The operator of a benchtop glue robot works at a console along the front of its base. Design the console's face.

- It screws onto the frame's top at x = ±60 and ±177 mm (M4). The deck begins 6 mm behind this row.
- It also meets the floor, whose top is 108.5 mm lower. The floor's M4 screws come from below, 68 mm in front of the upper row, at x = 0 and ±135. Nobody can hold a nut there.
- The closed sides are 432 mm apart over their outer faces.
- Touchscreen: case 136 x 90 mm, bezel 170 x 109, four M3 studs on 154 x 76.
- Stop and start buttons for 22 mm holes; the stop button's head is 40 mm across.
- Mains rocker: body 16 x 18 mm.
- An M4 earth stud is required inside.
- Gloved hands strike the stop button. Silicone is wiped off with solvent.
- 400 panels a year.

Solvent would attack paint in time, so the panel is bare 304 stainless, 1.5 mm thick. One laser-cut blank with three bends makes the top strip, sloping face, upright nose and the return onto the floor. The bends also stiffen it behind the buttons.

- The face is 113 mm long and slopes at 54 degrees. The 109 mm bezel just fits between the bends.
- Width is 435 mm, so it overlaps the sides by 1.5 mm each.
- The screen's opening is 137 x 91 mm, with 3.4 mm holes for its studs. The bezel hides both.
- Stop and start have 22.3 mm holes 78 mm apart at the left, well clear of each other for a gloved hand. The rocker sits at the far right in a 16.2 x 18.2 mm opening.
- The return is 22 mm deep. Its three 5.4 mm holes take pressed-in nuts, so the floor screws need no hand inside. A 4 mm hole beside them takes the earth stud, also pressed in. Nuts and stud must be the hardened kind made for stainless sheet; ordinary ones are too soft to press into 304.

CAD program (build123d, mm):

```python
"""Front panel. z = 0 is the bench, y = 0 the middle of the deck, and the front looks to -y.
The frame's top is at z = 128.5 and the upper screw row at y = -244."""

import itertools
import math
from build123d import *

UP = (0, 0, 1)
DOWN = (0, 0, -1)
RIGHT = (1, 0, 0)
BACK = (0, 1, 0)
CUT = Mode.SUBTRACT
CLEARANCE = {3: 3.4, 4: 4.5, 5: 5.5, 6: 6.6}
CLINCH_HOLE = {3: 4.2, 4: 5.4}
DECK_L = 476
DECK_Z = 130
FOOT_H = 18
FLOOR_T = 2
PANEL_T = 1.5
FRAME_Z = FOOT_H + FLOOR_T
CROSS_T = 12
CROSS_Y = DECK_L / 2 + CROSS_T / 2
PANEL_W, CREASE_Y, NOSE_Y, NOSE_Z, PANEL_RETURN = 435, -259, -325, 38, 22
PANEL_SCREW_XS, NOSE_SCREW_XS, NOSE_SCREW_Y = (-177, -60, 60, 177), (-135, 0, 135), NOSE_Y + 13
STOP_X, START_X, SCREEN_X, ROCKER_X, BUTTON_ROW = -173, -95, 58, 171, -8
BUTTON_HOLE = 22.3
SCREEN_CASE = (136, 90, 17)
SCREEN_STUDS = (154, 76)
ROCKER_BODY = (16, 18)
FRONT_EARTH_X = -40
CONSOLE_FACE = Plane((0, (CREASE_Y + NOSE_Y) / 2, (DECK_Z + NOSE_Z) / 2), x_dir=RIGHT, z_dir=(0, NOSE_Z - DECK_Z, CREASE_Y - NOSE_Y))


def pm(half, about=0):
    return about - half, about + half


def grid(*axes):
    """All points that the values given for each axis combine to."""
    return list(itertools.product(*(a if isinstance(a, (tuple, list)) else (a,) for a in axes)))


def spots(way, points, frame=Location()):
    """Places whose z looks along way."""
    return [frame * Plane(p, x_dir=BACK if way[0] else RIGHT, z_dir=way).location for p in points]


def below(way, points, depth):
    return [Vector(p) - Vector(way) * depth for p in points]


def outline(points, mode=Mode.ADD):
    turn = sum(a[0] * b[1] - a[1] * b[0] for a, b in zip(points, [*points[1:], points[0]]))
    Polygon(*(points if turn > 0 else points[::-1]), align=None, mode=mode)


def corners(sketch, points):
    return [v for v in sketch.vertices() if any(math.dist((v.X, v.Y), p) < 0.01 for p in points)]


def beside(points, t):
    """The polyline that runs t to the left of the given one."""
    normals = [(Vector(b) - Vector(a)).normalized().rotate(Axis.Z, 90) for a, b in zip(points, points[1:])]
    shifts = [(a + b) / (1 + a.dot(b)) for a, b in zip([normals[0], *normals], [*normals, normals[-1]])]
    return [(p[0] + t * s.X, p[1] + t * s.Y) for p, s in zip(points, shifts)]


def folded(plane, points, t, span):
    """Sheet to the left of a polyline, bent with an inside radius of one thickness."""
    other = beside(points, t)
    with BuildSketch(plane.offset(span[0])) as section:
        outline([*points, *reversed(other)])
        for a, b, c, twin in zip(points, points[1:], points[2:], other[1:]):
            left_turn = (Vector(b) - Vector(a)).cross(Vector(c) - Vector(b)).Z > 0
            fillet(corners(section, [twin if left_turn else b]), t)
            fillet(corners(section, [b if left_turn else twin]), 2 * t)
    extrude(section.sketch, amount=span[1] - span[0], dir=plane.z_dir)


def sink(way, points, d, angle=90):
    depth = d / 2 / math.tan(math.radians(angle / 2))
    with Locations(*spots(way, below(way, points, depth / 2))):
        Cone(0, d / 2, depth, mode=CUT)


def drill(way, points, d, depth, blind=False):
    """Holes into the face that looks along way."""
    with Locations(*spots(way, below(way, points, depth / 2))):
        Cylinder(d / 2, depth, mode=CUT)
    if blind:
        sink(way, below(way, points, depth), d, 118)


PANEL_LINE = [(-DECK_L / 2, DECK_Z), (CREASE_Y, DECK_Z), (NOSE_Y, NOSE_Z), (NOSE_Y, FRAME_Z), (NOSE_Y + PANEL_RETURN, FRAME_Z)]

with BuildPart() as panel:
    folded(Plane.YZ, PANEL_LINE, PANEL_T, pm(PANEL_W / 2))
    with BuildSketch(CONSOLE_FACE):
        with Locations((STOP_X, BUTTON_ROW), (START_X, BUTTON_ROW)):
            Circle(BUTTON_HOLE / 2)
        with Locations((ROCKER_X, BUTTON_ROW)):
            Rectangle(ROCKER_BODY[0] + 0.2, ROCKER_BODY[1] + 0.2)
        with Locations((SCREEN_X, 0)):
            RectangleRounded(SCREEN_CASE[0] + 1, SCREEN_CASE[1] + 1, 2)
            with GridLocations(*SCREEN_STUDS, 2, 2):
                Circle(CLEARANCE[3] / 2)
    extrude(amount=-PANEL_T, mode=CUT)
    drill(UP, grid(PANEL_SCREW_XS, -CROSS_Y, DECK_Z), CLEARANCE[4], PANEL_T)
    drill(DOWN, grid(NOSE_SCREW_XS, NOSE_SCREW_Y, FRAME_Z), CLINCH_HOLE[4], PANEL_T)
    drill(DOWN, [(FRONT_EARTH_X, NOSE_SCREW_Y, FRAME_Z)], 4, PANEL_T)

result = panel.part
```
